A release hook hangs under our cargo drone from a pair of parallel bars, and I'd like you to design the bar. It spans two plates whose inner faces are 336 mm apart. Each plate is 3 mm thick and has one 6.6 mm hole on the bar's axis, reached from outside.

The hook sits at mid-span, kept there by bought set collars; pick a diameter for which these are stocked. The two bars share a 40 kg load, and a jolt can triple it, so count on 600 N in the middle of one bar. It mustn't take a set. Hooks get swapped, so the bar must come out easily. Outdoor use, 100 bars a year.

With the plates taken as plain supports, 600 N at mid-span gives 600 × 336 / 4 = 50 N m. A solid 16 mm bar has a section modulus of 402 mm³ and sees 125 MPa, about half the yield of 6061-T6. A 12 mm bar would see 297 MPa and stay bent. Set collars with a 16 mm bore are a standard size.

The bar is 336 mm long, so its ends butt squarely on the plates. Each end has an M6 thread on the axis. An M6 x 16 screw through plate and washer engages 11 mm, and two screws free the bar.

Round bar is sawn to length, both ends are tapped in a jig, and the piece is anodised. Nothing else is machined: the collars grip the plain surface anywhere along it.

The model, in CadQuery:

```python
"""Cargo bar."""

import cadquery as cq

PITCH = {3: 0.5, 4: 0.7, 5: 0.8, 6: 1, 8: 1.25}
CORE = {3: 2.5, 4: 3.3, 5: 4.2, 6: 5, 8: 6.8}
RUN_OUT = 2  # pitches of thread past a screw's tip, and of drilled hole past the thread
DRILL_POINT = 0.3  # times the diameter
PLATE = 3
TRESTLE_Y, TRESTLE_GAP = 151, 40
BAR_D = 16
BAR_SCREW_L = 16
BAR_HALF = TRESTLE_Y + TRESTLE_GAP / 2 - PLATE


def thread_depth(size, engaged):
    return engaged + RUN_OUT * PITCH[size]


def drill_depth(size, engaged):
    return engaged + 2 * RUN_OUT * PITCH[size]


def tapped(size, engaged):
    """The hole as a solid, its mouth at the origin, running down -y."""
    core = CORE[size]
    thread = thread_depth(size, engaged)
    drill = drill_depth(size, engaged)
    return (
        cq.Workplane("XY")
        .polyline(
            [
                (0, 0),
                (size / 2, 0),
                (size / 2, -thread),
                (core / 2, -thread),
                (core / 2, -drill),
                (0, -drill - DRILL_POINT * core),
            ]
        )
        .close()
        .revolve(360, (0, 0), (0, 1))
    )


def make_cargo_bar():
    hole = tapped(6, BAR_SCREW_L - PLATE).translate((0, BAR_HALF, 0))
    return (
        cq.Workplane("XZ")
        .circle(BAR_D / 2)
        .extrude(BAR_HALF, both=True)
        .cut(hole)
        .cut(hole.mirror("XZ"))
    )


result = make_cargo_bar()
```
